- Locks a tabletop down, by itself, when the top closes on a fixed keeper.
- Datum: a point on the top's underside; y to the rear, z away from the top.
- Channel: 13.3 mm wide, 14 mm deep, closed at y = 45. A round-ended slot in its floor, 9.3 mm wide, spans y = 2 to 23; the outer face is at z = 16.
- Keeper: face at y = −20, 16 mm slot from z = 5 to 14.5, room behind to y = −27. The bar above the slot has a ramp 30 degrees from the closing direction.
- Spring: 6 mm across, 40 mm free, 0.23 N/mm, seated at y = 45.
- Thumb plate: 1.5 mm thick, with a 12.3 × 7.3 mm round-ended hole. A knob with an M4 stud, 8 mm long, clamps it at y = 7.
- Enter the keeper by at least 4 mm; free lift under 1 mm; release under 15 N.
- Load: 40 N at the keeper.
- 120 a year.

A bolt that slides on brass and carries a thread suits free-cutting brass, milled from bar, tumbled and blackened.

The body is 13 × 13.8 mm, which leaves 0.15 mm a side and 0.2 mm under the top. The tip reaches y = −25, 5 mm into the keeper. Its bevel matches the 30 degree ramp. The holding face slopes 8 degrees: it clears the bar by 0.3 mm when 4 mm in, so it enters easily, and by 0.16 mm when home.

The post is 14 × 9 mm. In the 21 mm slot that gives 7 mm of stroke, and the tip withdraws 2 mm clear. The post's end is stepped in to key the thumb plate. The step is 1.3 mm high, less than the plate, so the knob clamps the plate and not the post.

A hole 15 mm deep in the tail guides the spring and leaves it 25 mm long. It pushes with 3.5 N at rest and about 5 N fully drawn.

The model, in OpenSCAD:

```openscad
// Bolt. z = 0 is its face toward the top, 0.2 mm away from the top's underside; x and y are as in the brief.

$fn = 96;

CASE_H = 16;
CHANNEL_H = 14;
BOLT_PLAY = 0.2;
BOLT_W = 13;
BOLT_TIP = -25;
BOLT_HEEL = -19.5;
BOLT_TAIL = 35;
BOLT_H = CHANNEL_H - BOLT_PLAY;
// the bolt's bevel and the keeper's ramp, from the way the top closes
LEAD_ANGLE = 30;
LAND = 0.5;
// the tongue's holding face slopes; this far in, it clears the keeper's bar by so much
DRAW_ANGLE = 8;
BITE = 4;
TONGUE_CLEAR = 0.3;
KNOB_Y = 7;
KNOB_THREAD = 4;
KNOB_PITCH = 0.7;
TAPPED = 10;
PLATE_GAP = 0.3;
// on the bolt; it runs in the case's slot, whose ends stop it
POST_L = 14;
POST_W = 9;
POST_Y = 9;
// the post's end is stepped in and keys the thumb plate
KEY_STEP = 1;
KEY_H = 1.3;
POST_TOP = CASE_H + PLATE_GAP - BOLT_PLAY;
SPRING_HOLE_D = 6.5;
SPRING_HOLE_DEPTH = 15;
KEEPER_BAR = 5;

LEAD_SLOPE = tan(LEAD_ANGLE);
DRAW_SLOPE = tan(DRAW_ANGLE);
TONGUE_TIP = KEEPER_BAR + TONGUE_CLEAR - BOLT_PLAY + BITE * DRAW_SLOPE;
TONGUE_ROOT = TONGUE_TIP - (BOLT_HEEL - BOLT_TIP) * DRAW_SLOPE;
BEVEL_H = BOLT_H - TONGUE_TIP - LAND;
BOLT_SIDE = [
    [BOLT_TAIL, 0],
    [BOLT_TAIL, BOLT_H],
    [BOLT_TIP + BEVEL_H * LEAD_SLOPE, BOLT_H],
    [BOLT_TIP, BOLT_H - BEVEL_H],
    [BOLT_TIP, TONGUE_TIP],
    [BOLT_HEEL, TONGUE_ROOT],
    [BOLT_HEEL, 0]
];

EPS = 0.01;

// The bolt's post, stepped in all round.
module post(height, step = 0) {
    translate([0, POST_Y, 0])
        linear_extrude(height)
            hull()
                for (side = [-1, 1])
                    translate([0, side * (POST_L - POST_W) / 2])
                        circle(d = POST_W - 2 * step);
}

module bolt() {
    difference() {
        union() {
            rotate([90, 0, 90])
                linear_extrude(BOLT_W, center = true)
                    polygon(BOLT_SIDE);
            post(POST_TOP);
            post(POST_TOP + KEY_H, KEY_STEP);
        }

        translate([0, KNOB_Y, -EPS])
            cylinder(d = KNOB_THREAD - KNOB_PITCH, h = POST_TOP + KEY_H + 2 * EPS);
        translate([0, KNOB_Y, POST_TOP + KEY_H - TAPPED])
            cylinder(d = KNOB_THREAD, h = TAPPED + EPS);
        translate([0, BOLT_TAIL - SPRING_HOLE_DEPTH, BOLT_H / 2])
            rotate([-90, 0, 0])
                cylinder(d = SPRING_HOLE_D, h = SPRING_HOLE_DEPTH + EPS);
    }
}

bolt();
```
